The last gear before a robot's wrist reducer sits on the reducer's input shaft and is driven by an idler of 72 teeth, module 2.5, 20 mm wide, at 185 mm centres. From a 30 mm shoulder the shaft offers a 22 mm stub 19 mm long, with a 6 mm key 18 mm long that stands 2.5 mm above it, and an M8 thread in its end; the idler's teeth begin level with that shoulder, screw heads end 7 mm behind it and the reducer's case, 182 mm across, 3 mm behind it, and the chamber's wall is 115 mm from the axis. Peaks reach 109 N m at up to 875 rpm, in oil, and the year's need is 100 wheels.

185 mm centres with a 72-tooth idler leave 76 teeth. The tips reach 97.5 mm from the axis, well inside the chamber's 115 mm. The teeth carry only 109 / 0.095 = 1.15 kN, so a width of 20 mm, equal to the idler's, is ample.

The key is the tighter spot: 109 N m at a radius of about 12 mm presses its 18 × 2.5 mm flank with roughly 200 MPa in a peak. The wheel therefore keeps its full 20 mm at the bore. That is also 1 mm longer than the stub, so the end washer clamps the wheel against the shoulder.

The rest is a plain disc with flat faces, easy to grip and to harden evenly, and it stays 3 mm clear of the reducer's case and 7 mm clear of the screw heads. It is turned and broached, then hobbed from 16MnCr5 and case-hardened. The bore is ground afterwards; the flanks stay as hobbed.

CAD program (build123d, mm):

```python
"""Pitch wheel. The shaft's shoulder is at z = -20, the end washer at z = 0."""

import math
from collections import namedtuple
from build123d import *

def polar(r, angle):
    return r * math.cos(math.radians(angle)), r * math.sin(math.radians(angle))


def disc(d, centre=(0, 0)):
    return [(*centre, d / 2)]


def oblong(w, h, r, centre=(0, 0), angle=0):
    c, s = polar(1, angle)
    spots = [(i * (w / 2 - r), j * (h / 2 - r)) for i, j in ((1, -1), (1, 1), (-1, 1), (-1, -1))]
    return [(centre[0] + u * c - v * s, centre[1] + u * s + v * c, r) for u, v in spots]


def inset(circles, by):
    return [(u, v, r - by) for u, v, r in circles]


def rounded(points, r=0):
    """A polygon's outline; a third number gives that corner a radius of its own."""
    if sum(a[0] * b[1] - b[0] * a[1] for a, b in zip(points, [*points[1:], points[0]])) < 0:
        points = points[::-1]
    circles = []
    for before, p, after in zip([points[-1], *points], points, [*points[1:], points[0]]):
        corner, radius = Vector(*p[:2]), p[2] if len(p) > 2 else r
        a, b = (Vector(*before[:2]) - corner).normalized(), (Vector(*after[:2]) - corner).normalized()
        centre = corner + (a + b) * (radius / abs(a.cross(b).Z)) if radius else corner
        circles.append((centre.X, centre.Y, -math.copysign(radius, a.cross(b).Z)))
    return circles


def normals(circles):
    """The outward direction, in degrees, of the straight that follows each circle."""
    return [math.degrees(math.atan2(b[1] - a[1], b[0] - a[0]) - math.acos((a[2] - b[2]) / math.dist(a[:2], b[:2])))
            for a, b in zip(circles, [*circles[1:], circles[0]])]


def outline(circles):
    if len(circles) == 1:
        return Face(Wire.make_circle(circles[0][2], Plane((*circles[0][:2], 0))))
    ways, edges = normals(circles), []
    touch = lambda c, angle: Vector(*c[:2]) + Vector(*polar(c[2], angle))
    for k, c in enumerate(circles):
        if c[2]:
            sweep = (ways[k] - ways[k - 1]) % 360 - 360 * (c[2] < 0)
            edges.append(Edge.make_three_point_arc(*(touch(c, ways[k - 1] + sweep * f) for f in (0, 0.5, 1))))
        edges.append(Edge.make_line(touch(c, ways[k]), touch(circles[(k + 1) % len(circles)], ways[k])))
    return Face(Wire(edges))


Seat = namedtuple("Seat", "axis shape mouth floor width fit", defaults=(None, None))
Undercut = namedtuple("Undercut", "axis shape mouth floor cutter neck stock entry", defaults=[(0, 0)])
Bevel = namedtuple("Bevel", "axis shape mouth floor window", defaults=[False])
LEAD_IN = 0.8
SLIP = 0.02
EDGE_BREAK = 0.5
PITCH = {4: 0.7, 5: 0.8, 6: 1, 8: 1.25, 10: 1.5, 12: 1.75, 16: 2, 20: 2.5, 24: 3}
DRILL_POINT = 0.3  # of the diameter, at 118 degrees
Plug = namedtuple("Plug", "name sold_as thread pitch socket d length grams")
WRIST_PLUG = Plug("Motor plug", "keyed servo power plug M17, 630 V 20 A", 17, 1, 11, 22, 55, 55)
Motor = namedtuple("Motor", "name kw torque square flange pilot seal circle screw shaft reach tip stator brake encoder kg plug")
MEDIUM = Motor("Medium", 1.8, 11.5, 130, 12, 110, 114, 145, 8, 22, 55, 8, 152, 40, 38, 10.5, WRIST_PLUG)
KEY = {19: (6, 2.5), 22: (6, 2.5), 25: (8, 3), 32: (10, 3)}  # DIN 6885: width, height above the shaft
MODULE, BACKLASH = 2.5, 0.15
TEETH = {"waist pinion": 24, "waist wheel": 96, "wrist pinion": 20, "roll wheel": 56, "pitch idler": 72, "pitch wheel": 76}
WRIST_FACE = 20
CUT, ASIDE = Mode.SUBTRACT, Mode.PRIVATE


def across(axis, level, centre=(0, 0)):
    plane = {"x": Plane.YZ, "y": Plane.XZ, "z": Plane.XY}[axis].offset(-level if axis == "y" else level)
    return Plane(plane.from_local_coords(tuple(centre)), plane.x_dir, plane.z_dir)


def heading(axis, way=1):
    return Vector(*(math.copysign(1, way) * (axis == name) for name in "xyz"))


def at(axis, level, centre=(0, 0), way=1, turn=0):
    """A place whose z points along the axis, or against it."""
    plane = across(axis, level, centre)
    return Location(Plane(plane.origin, plane.x_dir, heading(axis, way))) * Rot(0, 0, turn)


def pad(axis, circles, start, end, edges=(0, 0), mode=Mode.ADD):
    """Extrudes an outline; edges are the radii round its two ends."""
    solid = extrude(across(axis, start) * outline(circles), abs(end - start), dir=heading(axis, end - start), mode=ASIDE).solid()
    for level, radius in zip((start, end), edges):
        if radius:
            solid = solid.fillet(radius, [e for e in solid.edges() if abs((e @ 0.5).dot(heading(axis)) - level) < 0.01])
    add(solid, mode=mode)
    return solid


def spin(axis, profile, centre=(0, 0), mode=Mode.ADD):
    """Revolves a profile of (radius, level[, corner radius])."""
    plane = across(axis, 0, centre)
    side = Plane(plane.origin, -plane.y_dir, heading(axis).cross(plane.y_dir))
    solid = revolve(side * outline(rounded(profile)), Axis(plane.origin, heading(axis)), mode=ASIDE).solid()
    add(solid, mode=mode)
    return solid


def drilled(holes):
    """The drill for these holes, and how deep its full diameter goes."""
    pitch, depth = holes.pitch or PITCH.get(holes.d, 0), abs(holes.end - holes.mouth)
    d, further = {"drill": (holes.d, 0), "spot": (holes.d, 0), "tap": (round(holes.d - pitch + 0.01, 1), 2.5 * pitch), "ream": (holes.d - (0.2 if holes.d < 13 else 0.5), 0)}[holes.kind]
    return d, depth + (0 if holes.through else further)


def machine(features):
    """Cuts seats, bevels and holes, in the order listed."""
    for f in features:
        if isinstance(f, Bevel):
            rim = (across(f.axis, f.mouth) * outline(f.shape)).outer_wire()
            level = edges().filter_by(lambda e: abs((e @ 0.5).dot(heading(f.axis)) - f.mouth) < 0.01)
            chamfer([e for e in level if rim.distance_to(e @ 0.5) < 0.01], abs(f.mouth - f.floor))
            continue
        if isinstance(f, Undercut):
            pad(f.axis, f.shape, f.mouth, f.floor, mode=CUT)
            continue
        if isinstance(f, Seat):
            way, (u, v, r) = math.copysign(1, f.mouth - f.floor), f.shape[0]
            inner = r - f.width if f.width else 0
            if f.fit:
                edge, side, flare = (r, inner, LEAD_IN) if f.fit == "bore" else (inner, r, -LEAD_IN)
                spin(f.axis, [(side, f.floor), (edge, f.floor), (edge, f.mouth - way * LEAD_IN), (edge + flare, f.mouth), (side, f.mouth)], (u, v), CUT)
            else:
                face = outline(f.shape) - outline(inset(f.shape, f.width)) if f.width else outline(f.shape)
                extrude(across(f.axis, f.floor) * face, abs(f.mouth - f.floor), dir=heading(f.axis, way), mode=CUT)
            continue
        (d, deep), depth = drilled(f), abs(f.end - f.mouth)
        tail = [(0, depth)] if f.through or f.kind == "spot" else [(d / 2, depth)] * (d < f.d) + [(d / 2, deep)] * (deep > depth) + [(0, deep + DRILL_POINT * d)]
        lip = [(f.d / 2 + EDGE_BREAK, 0), (f.d / 2, EDGE_BREAK)] if f.sunk else [(f.d / 2, 0)]
        tool = spin("z", [(0, 0), *lip, (f.d / 2, depth), *tail], mode=ASIDE)
        add([f.frame * at(f.axis, f.mouth, p, f.end - f.mouth) * tool for p in f.points], mode=CUT)


Gear = namedtuple("Gear", "teeth face blank bore keyed cuts")


def tip_radius(teeth):
    return MODULE * (teeth + 2) / 2


WHEEL_TIP = tip_radius(TEETH["pitch wheel"])
PITCH_WHEEL = Gear(TEETH["pitch wheel"], WRIST_FACE, [(MEDIUM.shaft / 2, 0), (MEDIUM.shaft / 2, -WRIST_FACE), (WHEEL_TIP, -WRIST_FACE), (WHEEL_TIP, 0)],
                   (MEDIUM.shaft, -WRIST_FACE, 0), True, [])


def involute_teeth(teeth):
    pitch, alpha = MODULE * teeth / 2, math.radians(20)
    base, root, tip = pitch * math.cos(alpha), pitch - 1.25 * MODULE, tip_radius(teeth)
    unwound = lambda r: math.tan(a := math.acos(min(base / r, 1))) - a
    half = lambda r: math.degrees((math.pi * MODULE - BACKLASH) / (4 * pitch) + unwound(pitch) - unwound(r))
    low, edges = max(base, root), []
    for k in range(teeth):
        spot = lambda r, side, n=k: polar(r, 360 * n / teeth + side * half(r))
        for side in (-1, 1):
            edges.append(Edge.make_three_point_arc(*(spot(r, side) for r in (low, 0.55 * low + 0.45 * tip, tip))))
            if low > root:
                edges.append(Edge.make_line(spot(root, side), spot(low, side)))
        edges += [Edge.make_line(spot(tip, -1), spot(tip, 1)), Edge.make_line(spot(root, 1), spot(root, -1, k + 1))]
    return Face(Wire(edges))


def key_slot(d, start, end, play=0.0, mode=Mode.ADD):
    w, high = KEY[d]
    reach = d / 2 + high + play
    pad("z", oblong(reach, w if mode == CUT else w - SLIP, 0, (reach / 2, 0)), start, end, mode=mode)


g = PITCH_WHEEL

with BuildPart() as wheel:
    spin("z", [(min(r, tip_radius(g.teeth) - 2.25 * MODULE - 0.5), z) for r, z in g.blank])
    extrude(involute_teeth(g.teeth) - outline(disc(2 * tip_radius(g.teeth) - 6 * MODULE)), g.face, dir=(0, 0, -1))
    if g.keyed:
        key_slot(*g.bore, 0.3, CUT)
    machine(g.cuts)

result = wheel.part
```
